This is the right half of a hollow column that leads 40.0 to 40.6 mm balls up to a swinging launch head; a left half closes it at x 0. From the column's front face (y 0, rear positive) and underside (z 0), balls enter from the rear with the floor at z 49.5 and leave forward on an axis at z 236. The base's front is at y 90, with a port 49.8 mm wide, its sill at z 46.7 and its cover at 95.7; a key under the cover, 22 mm wide and 2 thick, reaches 2.6 mm down at y 104.5. A yoke, 54.6 wide and 50 high with 5 mm pivots, turns 16° each way about y -24.5. At y 35 a 15 mm crank runs at z 263 to 268.5 under a motor plate 44 wide and 2 thick; knocks load it with 64 N or more. From the crank a rod 0.8 mm thick runs forward at z 261.2 to a pin on the yoke's top. A 15.5 × 29 mm circuit board stands at x 18, three cables leave the back at z 254, 243 and 122, and an 8 mm spring strip, which stops balls running back, is held behind the front by an M3 screw and nut at z 72.5. 20,000 a year.

A bent ball way can't be drawn out of a one-piece column. Split along its middle, each half pulls sideways, and every rib and shelf can stand up from the wall. Smoked, see-through PC shows where a ball is stuck; its wall is 2.4 mm.

Two curved ribs, 1.6 mm thick and 43 mm apart, guide the balls through bends of 45 and 40 mm radius.

Shelves hold half of each bearing, and the left half completes them: 5.25 mm holes for the yoke's pivots and a 15.5 mm hole round the crank, which takes knocks off the motor's shaft. A pocket grips the motor plate's edge.

The foot runs out into a spigot for the base's port, with a hook behind the sill. Eight screw bosses join the halves. One stands in a lug outside the back wall, so that the supply lead can pass inside.

The part in CadQuery (millimetres):

```python
"""Right column half."""

import math
import cadquery as cq

WAY = 43  # clear width of the ball way, for 40+ balls of up to 40.6; the launch head's inlet is 42.2
DRAFT, RIB_DRAFT, SHUT_OFF = 1, 0.6, 2.2
PILOT = 2.45
CLEAR = 3.2
SMALL_PILOT = 1.85
BASE_Y = 207
BASE_WALL = 3
BASE_FRONT = -117
PORT_SILL, PORT_W = 46.7, 49.8
COLUMN_WALL, COLUMN_HALF, COLUMN_DEPTH, COLUMN_H, COLUMN_EDGE = 2.4, 24.5, 61, 300, 1.5
FOOT_BEVEL, FOOT_HALF, FOOT_FRONT, FOOT_TOP = 38, 14, 12, 95.3
HOOD_FRONT, HOOD_UNDER, HOOD_HALF, HOOD_FLARE = -30, 204, 33, 0.09
CREASE, TOP_BEVEL, TOP_BACK = 264, 10.5, 48
THROAT_R, HEEL_R = 17, 22
SEAMS = (148.8, 152.2)
SPIGOT_UNDER, SPIGOT_END, KEY_Y = 46.9, 116.2, 104.5
RISER_Y, LOW_BEND_R, LOW_BEND_Z, TOP_BEND_R, RIB = 29, 45, 115.5, 40, 1.6  # the ball way
BACK_SCREW = (63, 134)
COLUMN_SCREWS = [(24, 294.3), (-23.5, 275), (54.3, 229), (-1.6, 204), (7.5, 84), (82, 37), (22, 12), BACK_SCREW]
BOSS_WEBS = [(0, 90, 6), (1, 180, 6), (2, 0, 6), (3, 228, 5), (3, 40, 5), (4, 180, 7), (4, 25, 6)]  # screw, direction, length
GROMMETS = (254, 243, 122)  # upper motor, lower motor, link lead
LINK_BOARD_X, LINK_BOARD_OUTLINE, LINK_BOARD_SCREW = 18, (42, 232.8, 57.5, 262), (54, 250.8)  # y and z, in the right half
LINK_HEADER, MOTOR_HEADERS = (49.7, 237), [(46.7, z) for z in (244, 251, 258)]  # lower, upper and sweep motor
PAWL_Z = 72.5
PAWL_ROOT = 27
PAWL_ARM = 27
LEAF_W = 8
BARREL_Z = 236
SWEEP_Y = -24.5
YOKE_PIN = 5
PIN_PLAY = 0.25
THRUST_Z, SHELF_Z, CRANK_SHELF, KEEPER_Y = 207.4, 266.4, 258.3, 6
CRANK_Y = 35
CRANK_Z = 263
CRANK_D = 15
ROD_T = 0.8
ROD_Z = 261.2
PLATE_Z = 269
PLATE_T = 2
PLATE_TAB = (-23, 1)
PLATE_HALF = 22


def side(x=0):
    return cq.Plane.named("YZ", (x, 0, 0))


def level(z):
    return cq.Plane.named("XY", (0, 0, z))


def lean(height, angle=DRAFT):
    return height * math.tan(math.radians(angle))


def crease(part, edge):
    """The angle by which the part's skin turns at an edge."""
    middle = edge.positionAt(0.5)
    a, b = [face.normalAt(middle) for face in part.faces().vals() if any(edge.isSame(e) for e in face.Edges())]
    return math.degrees(a.getAngle(b))


def outline(corners, inset=0, radii={}):
    """The edges of an anticlockwise polygon, so far inside it; radii rounds some of its corners."""
    points = [cq.Vector(*c) for c in corners]
    inward = [cq.Vector(a.y - b.y, b.x - a.x).normalized() for a, b in zip(points, points[1:] + points[:1])]
    bends = []
    for i, corner in enumerate(corners):
        m, n = inward[i - 1], inward[i]
        miter = (m + n) * (1 / (1 + m.dot(n)))
        if corner in radii:
            r = math.copysign(radii[corner], m.cross(n).z)  # negative in a hollow corner
            centre = points[i] + miter * r
            bends.append([centre - way * (r - inset) for way in (m, (m + n).normalized(), n)])
        else:
            bends.append([points[i] + miter * inset])
    edges = []
    for here, there in zip(bends, bends[1:] + bends[:1]):
        if len(here) == 3:
            edges.append(cq.Edge.makeThreePointArc(*here))
        edges.append(cq.Edge.makeLine(here[-1], there[0]))
    return edges


def drafted(plane, near, far, height):
    """The solid between an outline on a plane and a like one, so high above it."""
    far = [edge.moved(cq.Location((0, 0, height))) for edge in far]
    faces = [cq.Face.makeFromWires(cq.Wire.assembleEdges(edges)) for edges in (near, far)]
    for a, b in zip(near, far):
        if a.geomType() == "CIRCLE":
            centre, angle = a.arcCenter(), math.degrees(a.Length() / a.radius())
            middle = a.positionAt(0.5) - centre
            start = math.degrees(math.atan2(middle.y, middle.x)) - angle / 2
            cone = cq.Solid.makeCone(a.radius(), b.radius(), height, angleDegrees=angle)
            cone = cone.moved(cq.Location(centre, cq.Vector(0, 0, 1), start))
            faces += [face for face in cone.Faces() if face.geomType() == "CONE"]
        else:
            quad = [a.startPoint(), a.endPoint(), b.endPoint(), b.startPoint()]
            faces.append(cq.Face.makeFromWires(cq.Wire.makePolygon(quad, close=True)))
    solid = cq.Solid.makeSolid(cq.Shell.makeShell(faces))
    return cq.Workplane(obj=solid.moved(plane.location))


def block(plane, corners, height, taper, radii={}, inset=0):
    """A prism on a polygon; its sides lean in by taper, or out if that is negative."""
    near, far = [outline(corners, i, radii) for i in (inset, inset + lean(height, taper))]
    return drafted(plane, near, far, height)


def posts(plane, spots, d, height, taper=RIB_DRAFT):
    """Round posts on a plane, or cored holes if subtracted; they narrow by taper as they leave it."""
    cone = cq.Solid.makeCone(d / 2, d / 2 - lean(height, taper), height)
    return cq.Workplane(plane).pushPoints(spots).eachpoint(lambda loc: cone.moved(loc), True).combine()


def holes(plane, spots, d, depth):
    """Straight round cores, to be subtracted."""
    return cq.Workplane(plane).pushPoints(spots).circle(d / 2).extrude(depth)


def pilots(plane, spots, depth, d=PILOT):
    return posts(plane, spots, d, depth)


def pad(plane, u, v, height, taper=RIB_DRAFT):
    """A rectangular pad or rib that spans u and v of a plane, or a pocket if subtracted."""
    return block(plane, [(u[0], v[0]), (u[1], v[0]), (u[1], v[1]), (u[0], v[1])], height, taper)


def foot_back(z):
    """The foot lies against the base's drafted front."""
    return BASE_Y + BASE_FRONT + lean(z) - 0.05


def spigot_end():
    """All that lies beyond the spigot's end."""
    slope = lean(1, SHUT_OFF)
    points = [(-1, SPIGOT_END + slope), (40, SPIGOT_END - 40 * slope), (40, SPIGOT_END + 20), (-1, SPIGOT_END + 20)]
    return cq.Workplane("XY").polyline(points).close().extrude(COLUMN_H)


def column_body(inset):
    """The right half of the column, so far inside its skin."""

    def section(y, corners, way):
        face = cq.Face.makeFromWires(cq.Wire.assembleEdges(outline(corners, inset)))
        face = face.moved(cq.Plane.named("XZ", (0, y, 0)).location)
        return cq.Workplane(obj=cq.Solid.extrudeLinear(face, cq.Vector(*way)))

    column = section(
        HOOD_FRONT - 10,
        [(-9, -FOOT_BEVEL), (2 * FOOT_HALF - COLUMN_HALF, -FOOT_BEVEL), (COLUMN_HALF, FOOT_BEVEL), (COLUMN_HALF, BARREL_Z), (-9, BARREL_Z)],
        (0, 180, 0),
    )
    hood = section(  # the hood widens toward the window
        HOOD_FRONT,
        [(-19, HOOD_UNDER - 17), (HOOD_HALF - 12, HOOD_UNDER - 17), (HOOD_HALF, HOOD_UNDER - 1), (HOOD_HALF, CREASE), (HOOD_HALF - 2 * TOP_BEVEL, 2 * COLUMN_H - CREASE), (-19, 2 * COLUMN_H - CREASE)],
        (-105 * HOOD_FLARE, 105, 0),
    )
    heel, throat, far = (COLUMN_DEPTH, FOOT_TOP), (0, HOOD_UNDER), SPIGOT_END + 10
    profile = [(FOOT_FRONT, 0), (foot_back(0), 0), (foot_back(SPIGOT_UNDER), SPIGOT_UNDER), (far, SPIGOT_UNDER), (far, FOOT_TOP), heel, (COLUMN_DEPTH, CREASE + 2), (TOP_BACK, COLUMN_H), (HOOD_FRONT, COLUMN_H), (HOOD_FRONT, HOOD_UNDER), throat, (0, FOOT_BEVEL - 1)]
    part = (
        block(side(), profile, HOOD_HALF + 2, DRAFT, {heel: HEEL_R, throat: THROAT_R}, inset)
        .intersect(column.union(hood))
        .cut(spigot_end())
    )
    if inset:
        return part
    outer = part.edges().filter(lambda e: e.BoundingBox().xmax > 0.1 and e.positionAt(0.5).y < foot_back(0) - 2)
    return outer.filter(lambda e: crease(part, e) > 60).fillet(COLUMN_EDGE)


def column_openings():
    """All that passes the walls at the parting: the yoke's window, the key slot, the front screw and the grommets."""
    window = pad(side(), (HOOD_FRONT - 6, HOOD_FRONT + 5.5), (HOOD_UNDER + COLUMN_WALL + 0.3, SHELF_Z - 0.1), HOOD_HALF - 2.3, SHUT_OFF)
    key = pad(side(), (KEY_Y - 1.5, KEY_Y + 1.5), (FOOT_TOP - 5, FOOT_TOP + 3), 11.4, SHUT_OFF)
    grommets = holes(cq.Plane.named("XZ", (0, COLUMN_DEPTH + 3, 0)), [(0, z) for z in GROMMETS], 6, 6.5)
    screw = cq.Workplane("XZ", origin=(0, -3, PAWL_Z + 2)).slot2D(4 + CLEAR, CLEAR, 90).extrude(-6.5)
    return window.union(key).union(grommets).union(screw)


def lower_pivot():
    return cq.Workplane("XY", origin=(0, SWEEP_Y, HOOD_UNDER)).circle((YOKE_PIN + PIN_PLAY) / 2).extrude(4, both=True)


def arc(centre, r, start, end):
    angles = [math.radians(a) for a in (start, (start + end) / 2, end)]
    return cq.Edge.makeThreePointArc(*[cq.Vector(centre[0] + r * math.cos(a), centre[1] + r * math.sin(a)) for a in angles])


def way_line(out):
    """A line along the ball way, so far from its centre toward the outside of the lower bend."""
    low = arc((RISER_Y + LOW_BEND_R, LOW_BEND_Z), LOW_BEND_R + out, 180 + (90 if out > 0 else 52), 180)
    top = arc((RISER_Y - TOP_BEND_R, BARREL_Z - TOP_BEND_R), TOP_BEND_R - out, 0, 68 if out > 0 else 84)
    line = [low, cq.Edge.makeLine(low.endPoint(), top.startPoint()), top]
    if out > 0:
        start = low.startPoint()
        line = [cq.Edge.makeLine(cq.Vector(foot_back(SPIGOT_UNDER) - 1.5, start.y), start)] + line
    return line


def hood_line(out):
    """A line along the middle of the upper bend."""
    return [arc((RISER_Y - TOP_BEND_R, BARREL_Z - TOP_BEND_R), TOP_BEND_R - out, 12, 80)]


def way_rib(plane, line, out, height):
    """A rib with round ends that follows a line and widens as it leaves the plane."""

    def edges(half):
        a, b = line(out + half), line(out - half)
        a0, b0, a1, b1 = a[0].startPoint(), b[0].startPoint(), a[-1].endPoint(), b[-1].endPoint()
        start = (a0 + b0) * 0.5 - a[0].tangentAt(0) * half
        end = (a1 + b1) * 0.5 + a[-1].tangentAt(1) * half
        return a + b + [cq.Edge.makeThreePointArc(a0, start, b0), cq.Edge.makeThreePointArc(a1, end, b1)]

    return drafted(plane, edges(RIB / 2), edges(RIB / 2 + lean(height, RIB_DRAFT)), height)


def column_shell():
    """What both halves share, drawn as the right one."""
    deep = HOOD_HALF + 1
    # the ball way
    inner = way_rib(side(), way_line, (WAY + RIB) / 2, deep).union(way_rib(side(), way_line, -(WAY + RIB) / 2, deep))
    inner = inner.cut(pad(side(), (3.5, 12), (PAWL_Z + PAWL_ROOT - 1, PAWL_Z + PAWL_ROOT + PAWL_ARM + 3), LEAF_W / 2 + 0.6))
    inner = inner.union(way_rib(side(COLUMN_HALF - COLUMN_WALL), hood_line, 0, 12))  # keeps the balls in the middle of the hood
    inner = inner.union(pad(side(), (HOOD_FRONT, SWEEP_Y + 15), (SHELF_Z, SHELF_Z + RIB), deep, -RIB_DRAFT))  # upper pivot
    inner = inner.cut(holes(level(SHELF_Z - 1), [(0, SWEEP_Y)], YOKE_PIN + PIN_PLAY, 4))
    inner = inner.union(pad(side(), (CRANK_Y - 7, CRANK_Y + 6), (CRANK_SHELF - RIB, CRANK_SHELF), deep, -RIB_DRAFT))  # keeps the crank on its shaft
    inner = inner.union(pad(side(), (CRANK_Y - 10, CRANK_Y + 10), (CRANK_Z + 0.4, CRANK_Z + 2.4), deep, -RIB_DRAFT))  # takes a knock on the head off the gearmotor's shaft
    inner = inner.cut(holes(level(CRANK_Z - 1), [(0, CRANK_Y)], CRANK_D + 0.5, 5))
    inner = inner.union(pad(side(), (KEEPER_Y - 3, KEEPER_Y + 3), (ROD_Z + ROD_T + 0.4, ROD_Z + ROD_T + 0.4 + RIB), deep, -RIB_DRAFT))  # keeps the rod down on its pin
    tab = (CRANK_Y + PLATE_TAB[0], CRANK_Y + PLATE_TAB[1])  # pocket for the motor plate
    pocket = side(PLATE_HALF - 2.8)
    inner = inner.union(pad(pocket, (tab[0] - 1.8, tab[1] + 1.8), (PLATE_Z - 1.6, PLATE_Z + PLATE_T + 1.7), 10, -RIB_DRAFT))
    inner = inner.cut(pad(pocket, (tab[0] - 0.15, tab[1] + 0.15), (PLATE_Z, PLATE_Z + PLATE_T + 0.2), 3, 0))
    inner = inner.cut(pad(pocket, (tab[0] - 0.8, tab[1] + 0.8), (PLATE_Z - 0.7, PLATE_Z + PLATE_T + 0.9), 1.4, 30))
    # traps the front screw's nut behind the leaf
    trap = pad(side(), (0, 7.9), (PAWL_Z - 8.6 / 2, PAWL_Z + 8.6 / 2), deep, -RIB_DRAFT)
    trap = trap.cut(pad(side(), (-1, 6.5), (PAWL_Z - 5.9 / 2, PAWL_Z + 5.9 / 2), deep))
    inner = inner.union(trap)
    inner = inner.cut(pad(side(), (0, COLUMN_WALL + 1.2), (PAWL_Z, PAWL_Z + 5), LEAF_W / 2 + 0.4))
    inner = inner.union(pad(side(3.4), (COLUMN_WALL + 1.2, 7), (PAWL_Z - 0.6, PAWL_Z + 0.6), deep, -RIB_DRAFT))
    inner = inner.intersect(column_body(COLUMN_WALL / 2))

    low_seam, high_seam = [pad(side(), (-5, COLUMN_DEPTH + 5), (z - 0.6, z + 0.6), deep, -RIB_DRAFT) for z in SEAMS]
    seams = low_seam.union(high_seam).cut(column_body(0.5))

    shell = column_body(0).cut(column_body(COLUMN_WALL)).union(inner).cut(seams)
    sill = foot_back(PORT_SILL) + BASE_WALL + 0.3
    shell = shell.union(pad(side(), (sill, sill + 2.4), (SPIGOT_UNDER - 4.5, SPIGOT_UNDER + 1), 14, DRAFT))  # hooks behind the port's sill
    centring = (  # centres the spigot in the port
        cq.Workplane("XZ", origin=(0, foot_back(FOOT_TOP), 0))
        .polyline([
            (COLUMN_HALF - 1, SPIGOT_UNDER + 1),
            (PORT_W / 2 - 0.1, SPIGOT_UNDER + 1),
            (PORT_W / 2 - 0.1 + lean(FOOT_TOP - SPIGOT_UNDER - 2, SHUT_OFF), FOOT_TOP - 1),
            (COLUMN_HALF - 1, FOOT_TOP - 1),
        ])
        .close()
        .extrude(-2)
    )
    shell = shell.union(centring).cut(column_openings())
    shell = shell.union(pad(side(), (SWEEP_Y - 4.2, SWEEP_Y + 5), (HOOD_UNDER + 1.5, THRUST_Z), HOOD_HALF - 2, -RIB_DRAFT))  # the yoke stands on this
    return shell.cut(lower_pivot())


def column_bosses(d, start):
    bosses = posts(side(start), COLUMN_SCREWS[:-1], d, HOOD_HALF + 3, -RIB_DRAFT)
    for k, angle, length in BOSS_WEBS:
        a = math.radians(angle)
        web = cq.Plane((0, *COLUMN_SCREWS[k]), (0, math.cos(a), math.sin(a)), (1, 0, 0))
        bosses = bosses.union(pad(web, (0, length), (-0.4 * d, 0.4 * d), HOOD_HALF + 1, -RIB_DRAFT))
    bosses = bosses.cut(pad(side(), (0, COLUMN_WALL + 1.2), (PAWL_Z + 5, PAWL_Z + 18), LEAF_W / 2 + 0.4))  # the leaf passes here
    room = column_body(COLUMN_WALL / 2).union(pad(side(-3), (HOOD_FRONT, SPIGOT_END), (0, COLUMN_H), 3, 0))
    return bosses.intersect(room)


def column_lug():
    """The screw behind the riser stands outside the wall, so that the link lead passes inside."""
    y, z = BACK_SCREW[0] + 0.5, BACK_SCREW[1]
    corners = [(y - 4, z - 4.7), (y + 4, z - 4.7), (y + 4, z + 4.7), (y - 4, z + 4.7)]
    return block(side(), corners, COLUMN_HALF - 0.7, RIB_DRAFT, {corners[1]: 4.2, corners[2]: 4.2})


board = side(LINK_BOARD_X)
stand = posts(board, [LINK_BOARD_SCREW], 5, 10, -RIB_DRAFT)  # for the column board
for z in (LINK_HEADER[1] + 3.5, MOTOR_HEADERS[1][1] + 3.5):
    stand = stand.union(pad(board, (LINK_BOARD_OUTLINE[0], LINK_BOARD_SCREW[0] - 4), (z - 0.7, z + 0.7), 10, -RIB_DRAFT))
stand = stand.intersect(column_body(COLUMN_WALL / 2))

p = column_shell().union(stand)
p = p.cut(pilots(board, [LINK_BOARD_SCREW], 5.6, SMALL_PILOT))
p = p.union(column_lug())
p = p.union(column_bosses(5.8, -1.5))
p = p.union(posts(cq.Plane((0, *BACK_SCREW), (0, 1, 0), (-1, 0, 0)), [(0, 0)], 5.8, 1.5))
short = [min(COLUMN_SCREWS, key=lambda s: s[1]), max(COLUMN_SCREWS, key=lambda s: s[1])]  # under the bevels
p = p.cut(pilots(side(-1.5), short, 14))
p = p.cut(pilots(side(-1.5), [s for s in COLUMN_SCREWS if s not in short], 22))

result = p
```
